Two arms of a toy quadcopter carry a lamp and its leads in an open channel. Each needs a lid. Measure along the arm from the toy's axis, and heights from the arm's flat top, in mm.

1. The arm's top is 7.4 wide at 18 and tapers to 5.1 at 34; it ends at 35.6. The channel is 4.8 wide at 25.6.
2. Lamp at 28.6: lens diameter 1.8, standing 1.6 above the top. Its body, 3.3 x 2.4, lies just below on a rest. The lid holds the lamp during assembly.
3. A round cup of the pod cover, diameter 4.8, passes down into the arm at 21.8. The pod cover's edge presses on whatever lies 0.8 above the arm's top, from 18.1 to 20.8.
4. Near the tip, at 33.6, the arm has a hexagonal hole, 1.9 across flats and 3.0 deep.
5. It must stay on in falls of 1 m, with the toy weighing 40 g.

Quantity: 400,000 a year.

Both ends of the arm offer a hold, so the lid needs no screw of its own. It is a flat strip of PP, 0.8 mm thick to fill the height under the pod cover, and follows the arm's taper. Injection moulding forms it with a level parting. The gate sits at the inner end, where the pod cover hides it.

The inner end starts at 18.35 mm and is pressed down by the pod cover. A 5.1 mm hole lets the cup through with 0.15 mm all round and a lead-in on top. At the outer end a 2.0 mm peg, 2.5 mm long, goes into the hexagonal hole. It crushes only the six flats, which asks less of the tolerances than a round press fit.

The lamp's lens sits in a 1.76 mm hole that grips it by 0.04 mm, so lamp and lid go on as one. The rest in the arm then stops the lamp from being pushed in. A rib under the lid, 4.5 mm wide and 1 mm deep, centres it in the channel.

CAD program (CadQuery, mm):

```python
"""Lamp cover, as it lies on the arm: x runs out from the toy's axis, and the arm's flat top is at z = 22.3."""

import math
import cadquery as cq

DRAFT = 0.6  # degrees, on the lid's outline; the peg, the holes and the rib's broad faces are straight
CHAMFER = 0.3  # lead-in on the peg; the rib's ends have 1.5 times as much
WALL = 0.9
THIN = 0.75
POD_R, DECK_Z, ARM_TOP = 18.3, 15.0, 22.3
ARM_ROOT, ARM_HALF, ARM_KNEE, LAMP_ARM_END = 3.8, 2.65, 34.0, 35.6
EAR_R = 21.8
EAR_D = 4.8
LAMP_R = 28.6
PEG_R = 33.6
PEG_D = 2.0
PEG_L = 2.5
COVER_KEY_R = 25.6
COVER_KEY_H = 1.0
LAMP_KEY_HALF = 2.25
CUP_PLAY = 0.15
COVER_R, COVER_SKIRT = 19.1, 1.05
COVER_T = 0.8  # of the arm covers
LAMP_D = 1.8


def lean(height, angle=DRAFT):
    """What the draft takes off over that height."""
    return height * math.tan(math.radians(angle))


def both_sides(points):
    return [*[(x, -y) for x, y in points], *points[::-1]]


def arm_plan(end, inset, start):
    """An arm between the motors, from above: it tapers from the pod to its knee."""
    root = ARM_ROOT + (ARM_ROOT - ARM_HALF) * (POD_R - WALL - start) / (ARM_KNEE - POD_R + WALL)
    return both_sides([(start, root - inset), (ARM_KNEE, ARM_HALF - inset), (end, ARM_HALF - inset)])


def cover_key(half):
    """A rib across an arm's channel, with a lead-in at each end."""
    low = ARM_TOP - COVER_KEY_H
    side = [(half, ARM_TOP + 0.2), (half - 0.02, low + 1.5 * CHAMFER), (half - 1.5 * CHAMFER, low)]
    return (
        cq.Workplane("YZ", origin=(COVER_KEY_R, 0, 0))
        .polyline([*side, *[(-y, z) for y, z in side[::-1]]])
        .close()
        .extrude(THIN / 2, both=True)
    )


COVER_FROM = COVER_R - COVER_SKIRT + 0.3


def make_lamp_cover():
    r, top = EAR_D / 2 + CUP_PLAY, ARM_TOP + COVER_T
    cover = (
        cq.Workplane("XY", origin=(0, 0, ARM_TOP))
        .polyline(arm_plan(LAMP_ARM_END, lean(ARM_TOP - DECK_Z), COVER_FROM))
        .close()
        .extrude(COVER_T, taper=DRAFT)
        .faces(">Z")
        .edges()
        .chamfer(0.2)
    )
    # For the pod cover's cup, with a lead-in, and for the lamp, whose lens it grips.
    cover = (
        cover.faces(">Z")
        .workplane(origin=(EAR_R, 0, top))
        .cskHole(2 * r, 2 * (r + 0.2), 90)
        .faces(">Z")
        .workplane(origin=(LAMP_R, 0, top))
        .hole(LAMP_D - 0.04)
    )
    peg = (
        cq.Workplane("XY", origin=(PEG_R, 0, ARM_TOP))
        .circle(PEG_D / 2)
        .extrude(-PEG_L)
        .faces("<Z")
        .edges()
        .chamfer(CHAMFER)
    )
    return cover.union(peg).union(cover_key(LAMP_KEY_HALF))


result = make_lamp_cover()
```
